Two of the servos in a classroom turret stand out sideways from a plate. This part goes over the case from behind and backs the servo's ears.

- Servo: case 22.8 x 12.2 mm; ears 32.3 mm long overall and 2.5 mm thick. M2 bolt heads, 4 mm across and 1.6 mm high, stand on the ears 27.8 mm apart.
- Two M3 screws, 10 mm to either side of the case's middle, pass through 6 mm spacers as long as the ears are thick. One screw ends in this part, in a bought insert with a 4 mm knurl and a 0.5 mm flange.
- The three-wire lead, 3.3 mm wide, must pass while the part is slid on.
- Room behind the ears: 4 mm, flange included; a screw's head may stand farther out.
- Servo stall torque: 0.15 N m.
- Needed: 2,000 a year.

With 4 mm of room and a 0.5 mm flange, 3 mm sheet fits. Laser-cut MDF gives the outline and every opening in one pass.

The window is 23.3 x 12.7 mm. At each end a 5 mm wide notch clears the 4 mm bolt head by 0.5 mm all round and lets the lead through. The ears still bear on a strip about 3.6 mm wide on each side of the notch.

One screw hole is 3.4 mm for clearance. The other is 3.8 mm for the pressed insert, since a thread cut in the sheet would strip.

The outline is 38 x 27 mm. It leaves 2.6 mm beyond the notches and 1.6 mm outside the insert. The spacers stop the screws from bending these narrow webs.

CAD program (OpenSCAD, mm):

```openscad
// Servo collar.

$fn = 96;

T = 3;  // MDF
M3_CLEAR = 3.4;
INSERT_D = 4;
INSERT_HOLE = INSERT_D - 0.2;  // pressed in before the kit is bagged: the knurl takes the torque, the flange the pull
M2_CLEAR = 2.4;
SERVO_L = 22.8;
SERVO_W = 12.2;
EAR_HOLE_PITCH = 27.8;
WINDOW_L = SERVO_L + 0.5;
WINDOW_W = SERVO_W + 0.5;
COLLAR_L = 38;
COLLAR_W = 27;
COLLAR_R = 1;
COLLAR_SCREW_PITCH = 20;
EAR_NOTCH_W = 5;  // at both ends of the collar's window, for the lead and the ear bolts' heads

module slot(pitch, width) {
    hull()
        for (x = [-pitch / 2, pitch / 2])
            translate([x, 0]) circle(d = width);
}

// For a 9 g servo's case; its ear bolts lie too near for closed holes, and stand in notches.
module servo_window() {
    square([WINDOW_L, WINDOW_W], center = true);
    slot(EAR_HOLE_PITCH, M2_CLEAR);
}

// The window, an insert's hole on one side of it, and a collar screw's on the other.
module servo_seat(insert_side) {
    servo_window();
    translate([0, insert_side * COLLAR_SCREW_PITCH / 2]) circle(d = INSERT_HOLE);
    translate([0, -insert_side * COLLAR_SCREW_PITCH / 2]) circle(d = M3_CLEAR);
}

module collar() {
    linear_extrude(height = T)
        difference() {
            offset(r = COLLAR_R)
                square([COLLAR_L - 2 * COLLAR_R, COLLAR_W - 2 * COLLAR_R], center = true);
            servo_seat(1);
            slot(EAR_HOLE_PITCH, EAR_NOTCH_W);
        }
}

collar();
```
